A drone's hatch should press shut and open with one finger. Design the sliding bolt. Datum: the top of the bolt's case; y points to the fixed edge that it locks under.

The case is a plate 1.5 mm thick that ends at y 15, with a slot 4.1 mm wide that allows 5 mm of travel; when locked, the finger grip is at y 5. Under the plate is a channel 6.4 mm wide, down to z -5.9. Further down, from y 11 on, only a slot 4.4 mm wide is free, to z -10.7.

The fixed edge is at y 22, its underside at z -1.7. The bolt must reach 3 mm under it, and give way when the hatch comes down from above. A spring 3.8 mm across pushes at y -0.8, with about 3 N locked and 7 N open. Air lifts the hatch with 5 N.

Two per aircraft: 2,000 a year.

It slides on plastic and snaps over an edge at every closing, so it is moulded in acetal, which runs dry with low friction.

The body is 6 mm wide and about 4 mm high, from y -0.8 to 25, so its tip lies 3 mm under the edge. A body only 4 mm high has no room for a gentle ramp. A keel 3 mm wide therefore reaches down to z -10.3 in the free slot, and the ramp is 5.2 mm long over 8 mm of height.

As the hatch comes down, the edge meets this slope and pushes the bolt back. With the spring at about 5.4 N and friction of 0.25 on the ramp and in the channel, that takes some 11 N of hand pressure, still a press for one finger. The edge meets the bolt 7 mm beyond the end of the case, so the bolt tilts and rubs on both the plate and the channel's floor; without that it would be 8 N.

A 4 mm round knob rises through the case's slot for the finger, with its top edge rounded by 1.2 mm.

The model, in build123d:

```python
"""Hatch bolt."""

import math
from functools import cache
from build123d import *

BOLT_PLATE, BOLT_WIDE, BOLT_FLOOR = (26, 30, 1.5), 6, -5.9
BOLT_TIP, BOLT_RAMP, BOLT_KEEL = 25, 5.2, (3, 17, -10.3)  # the tip lies 3 under the fixed edge; the keel carries the ramp: width, back, underside
DRAFT = 1
CUT = Mode.SUBTRACT
Z = Vector(0, 0, 1)


def bar(a, b, d, d2=None):
    """A cylinder, or a cone, from a to b."""
    a, b = Vector(a), Vector(b)
    if d2 is None:
        return Solid.make_cylinder(d / 2, (b - a).length, Plane(a, z_dir=b - a))
    return Solid.make_cone(d / 2, d2 / 2, (b - a).length, Plane(a, z_dir=b - a))


def post(x, y, z0, z1, d, draft=0.0):
    """An upright round of diameter d at z0 that narrows toward z1 by the draft angle."""
    return bar((x, y, z0), (x, y, z1), d, d - 2 * abs(z1 - z0) * math.tan(math.radians(draft)) if draft else None)


def outline(points, radius=0.0):
    """A face through corners (x, y) or (x, y, radius), anticlockwise whichever way they are given."""
    if sum(a[0] * b[1] - a[1] * b[0] for a, b in zip(points, points[1:] + points[:1])) < 0:
        points = points[::-1]
    face = Face(Wire.make_polygon([p[:2] for p in points]))
    for p in points:
        if r := p[2] if len(p) > 2 else radius:
            face = face.fillet_2d(r, [min(face.vertices(), key=lambda v: math.dist((v.X, v.Y), p[:2]))])
    return face


def oblong(x0, x1, y0, y1, radius=0.0):
    return outline([(x0, y0), (x1, y0), (x1, y1), (x0, y1)], radius)


def prism(face, start, end, plane=Plane.XY, draft=0.0):
    """The face laid on the plane and extruded from start to end, narrowing by the draft angle."""
    if not draft:
        return plane * Solid.extrude(face.translate((0, 0, start)), Z * (end - start))
    solid = Solid.extrude_taper(face, Z * abs(end - start), draft)
    return plane * (solid if end > start else solid.mirror(Plane.XY)).translate((0, 0, start))


def side_prism(points, x0, x1, radius=0.0):
    """A side view (y, z) extruded from x0 to x1."""
    return prism(outline(points, radius), x0, x1, Plane.YZ)


BOLT_HEEL, BOLT_KNOB = -0.8, 5


@cache
def make_hatch_bolt():
    top, (wide, back, keel) = -BOLT_PLATE[2] - 0.25, BOLT_KEEL
    with BuildPart() as bolt:
        add(prism(oblong(-BOLT_WIDE / 2, BOLT_WIDE / 2, BOLT_HEEL, BOLT_TIP), top, BOLT_FLOOR + 0.2, draft=DRAFT))
        add(prism(oblong(-wide / 2, wide / 2, back, BOLT_TIP - 1), BOLT_FLOOR + 1, keel, draft=DRAFT))
        add(side_prism([(BOLT_TIP - BOLT_RAMP, keel), (BOLT_TIP, top - 0.55), (BOLT_TIP + 1, top - 0.55), (BOLT_TIP + 1, keel)], -5, 5), mode=CUT)  # the fixed edge pushes it back
        add(post(0, BOLT_KNOB, top, 6, 4, DRAFT))
        fillet(bolt.edges().group_by(Axis.Z)[-1], 1.2)
    return bolt.part


result = make_hatch_bolt()
```
